Behind a mini centrifuge's nose, one part guides the release button and the switch plunger and carries the lid switch. The datum is the button's axis where its plate must stop, after 3 mm (x right, y rearward, z up): the button has a 3.5 mm guide stem and a 5.6 mm spring bearing here; the plunger's 3.5 mm stem, at x 15.5, y −3.2, widens upward 0.6° a side, ends at z −5.4 and must stop after 5 mm; its 5 mm spring sits at z 8.1. The 6.4 mm thick switch, centred on the plunger's x, has two M2 holes at y 12.8, z −0.2 ± 4.75, must adjust ±1 mm in y and reaches the stem with its roller; the housing's screw bosses at x ±5, y 5.8 and cross rib at y 15.8 end at z 19; the frame's last move into place is 4 mm forward and 1.4 mm right at once; a thumb pushes with 5.4 N; yearly need, 10,000.

Three things must line up here: button, plunger and switch. Holding them in one ABS moulding keeps fewer tolerances between them, and 10,000 a year pays for a tool with two slides, one for the upright holes and one for the switch's slots.

A 2 mm plate stops the button and seats its spring. Its hole for the stem is 1.4 mm longer to the right, because the frame goes in askew.

The thumb pushes 19 mm below the bosses and tries to tip the frame. A flange therefore runs back 17 mm to the housing's cross rib, 10 mm behind the screws, which takes about 5.4 × 19 / 10 = 10 N. Two 1.6 mm gussets tie plate and flange together.

The plunger's bush is 18.5 mm deep, so its floor stops the stem after 5 mm. Its bore widens from 3.7 mm like the stem. A 4.4 mm wide opening lets the roller in.

The switch's slots allow 1 mm either way. Ribs 2.15 mm from the screws' centres hold the 4 mm nuts, whose corners reach 2.3 mm.

The part in CadQuery (millimetres):

```python
"""Latch frame."""

from math import cos, radians, sin, tan
import cadquery as cq

DRAFT = 0.6
BUTTON_Z = 27.5
FRAME_Y = -76.3
FRAME_T = 2
FRAME_TOP = 46.5
FRAME_DEPTH = 17
STEM_D = 3.8
PLUNGER_AT = (15.5, -79.5)
PLUNGER_END = 22.1
PLUNGER_D = 3.5
STROKE, OVERTRAVEL, BUSH_TOP = 4.4, 0.6, 35.6
BUSH_FLOOR = PLUNGER_END - STROKE - OVERTRAVEL
SWITCH_Z, SWITCH_PITCH, SWITCH_T, ROLLER_TOP = 27.3, 9.5, 6.4, 14.25  # the 20 x 10 microswitch trips at 14.8 and bottoms at 14
SWITCH_SET, SWITCH_SEAT_T = 1, 2.3  # slid so far either way in its slots, it is set to trip at 3.4 of the stroke; the lid latches at 4.1
SWITCH_IN_FRAME = cq.Plane(
    origin=(PLUNGER_AT[0] + SWITCH_T / 2, PLUNGER_AT[1] - FRAME_Y + PLUNGER_D / 2 + ROLLER_TOP, SWITCH_Z),
    xDir=(0, 0, -1),
    normal=(cos(radians(DRAFT)), -sin(radians(DRAFT)), 0),
)
FRAME_SCREWS = [(-5, -70.5), (5, -70.5)]


def post(x, y, z, d, height, draft=DRAFT):
    """A drafted round with the diameter d at its lower end z; it widens upward over height."""
    return cq.Workplane(obj=cq.Solid.makeCone(d / 2, d / 2 + height * tan(radians(draft)), height, cq.Vector(x, y, z)))


def make_latch_frame():
    """Guides button and plunger, and carries the lid switch; the origin is 27.5 below the brief's datum.
    The y values in FRAME_Y, PLUNGER_AT and FRAME_SCREWS count from the rotor's axis instead"""
    foot = BUSH_FLOOR - 2
    axis_x, axis_y = PLUNGER_AT[0], PLUNGER_AT[1] - FRAME_Y
    side = axis_x + SWITCH_T / 2 - (axis_y + PLUNGER_D / 2 + ROLLER_TOP - FRAME_T) * tan(radians(DRAFT))

    inset = (FRAME_DEPTH - 1) / tan(radians(86))
    flange = (
        cq.Workplane("XY", origin=(4.3, 0, FRAME_TOP))
        .polyline([(-16.3, 1), (16.3, 1), (16.3 - inset, FRAME_DEPTH), (-16.3 + inset, FRAME_DEPTH)])
        .close()
        .extrude(-3)
    )
    above = (
        cq.Workplane("YZ")
        .polyline([
            (0, FRAME_TOP - 2 - 0.02 * FRAME_DEPTH),
            (FRAME_DEPTH + 3, FRAME_TOP - 2 + 0.02 * 3),
            (FRAME_DEPTH + 3, FRAME_TOP + 3),
            (0, FRAME_TOP + 3),
        ])
        .close()
        .extrude(30, both=True)
    )
    flange = flange.intersect(above)

    # gussets
    gussets = (
        cq.Workplane("ZX", origin=(0, FRAME_T, 0))
        .pushPoints([(33, -10), (33, 10)])
        .rect(24, 1.6)
        .extrude(FRAME_DEPTH - FRAME_T - 0.5, taper=DRAFT)
    )
    slope = (
        cq.Workplane("YZ")
        .polyline([(FRAME_T - 2, 18.5), (FRAME_T + 18, 48.5), (FRAME_T - 2, 48.5)])
        .close()
        .extrude(15, both=True)
    )
    gussets = gussets.intersect(slope)

    wall = (
        cq.Workplane("XZ")
        .polyline([
            (-12, FRAME_TOP),
            (-12, 19),
            (6, 19),
            (9, foot),
            (side + SWITCH_SEAT_T, foot),
            (side + SWITCH_SEAT_T, FRAME_TOP),
        ])
        .close()
        .extrude(-FRAME_T)
        .edges("|Y")
        .filter(lambda e: e.Center().z < 40)
        .fillet(1.5)
    )

    # the switch's seat
    seat = (
        cq.Workplane("ZX", origin=(side, FRAME_T, 17.5))
        .rect(FRAME_TOP - 19.2, SWITCH_SEAT_T, centered=False)
        .extrude(FRAME_DEPTH - FRAME_T - 0.2, taper=DRAFT)
    )

    # ribs that keep the nuts from turning
    ribs = (
        cq.Workplane(SWITCH_IN_FRAME)
        .workplane(offset=1)
        .rarray(SWITCH_PITCH - 5.4, 1, 2, 1)
        .rect(1.1, 6)
        .extrude(2.6)
    )

    # the plunger's bush, whose floor is its lower stop
    bush = (
        cq.Workplane("XY", origin=(axis_x, axis_y, foot))
        .circle(3.5)
        .extrude(BUSH_TOP - foot)
        .union(cq.Workplane("XY", origin=(axis_x, axis_y + 2, foot)).rect(7, 4).extrude(BUSH_TOP - foot))
    )

    frame = wall.union(gussets).union(flange).union(seat).union(ribs).union(bush)
    for cutter in (*frame_pins(), switch_slots(), roller_room()):
        frame = frame.cut(cutter)

    button_slot = (
        cq.Workplane("XZ")
        .center(0.7, BUTTON_Z)
        .slot2D(1.4 + STEM_D, STEM_D)
        .extrude(-FRAME_T)
    )
    return frame.cut(button_slot)


def frame_pins():
    """The latch frame's upright holes."""
    return [
        post(PLUNGER_AT[0], PLUNGER_AT[1] - FRAME_Y, BUSH_FLOOR, PLUNGER_D + 0.2, 40),
        *[post(x, y - FRAME_Y, FRAME_TOP - 3, 3, 10) for x, y in FRAME_SCREWS],
    ]


def roller_room():
    """The window through which the lid switch's roller reaches into the plunger's bush."""
    cutter = cq.Workplane("XY")
    for ahead, low in ((1, BUSH_FLOOR), (-1.3, BUSH_FLOOR - 3)):
        front = PLUNGER_AT[1] - FRAME_Y - ahead
        top = PLUNGER_END + 2.3
        depth = FRAME_T - front
        widening = 2 * depth * tan(radians(DRAFT))
        # drawn at the wide end, at the back of the wall
        window = (
            cq.Workplane("XZ", origin=(PLUNGER_AT[0], FRAME_T, (low + top) / 2))
            .rect(4.4 + widening, top - low + widening)
            .extrude(depth, taper=DRAFT)
        )
        cutter = cutter.add(window)
    return cutter.combine()


def switch_slots():
    """The slots in which the lid switch is set."""
    return (
        cq.Workplane(SWITCH_IN_FRAME)
        .workplane(offset=-0.3)
        .rarray(SWITCH_PITCH, 1, 2, 1)
        .slot2D(2 * SWITCH_SET + 2.2, 2.2, 90)
        .extrude(4, taper=-DRAFT)
    )


result = make_latch_frame()
```
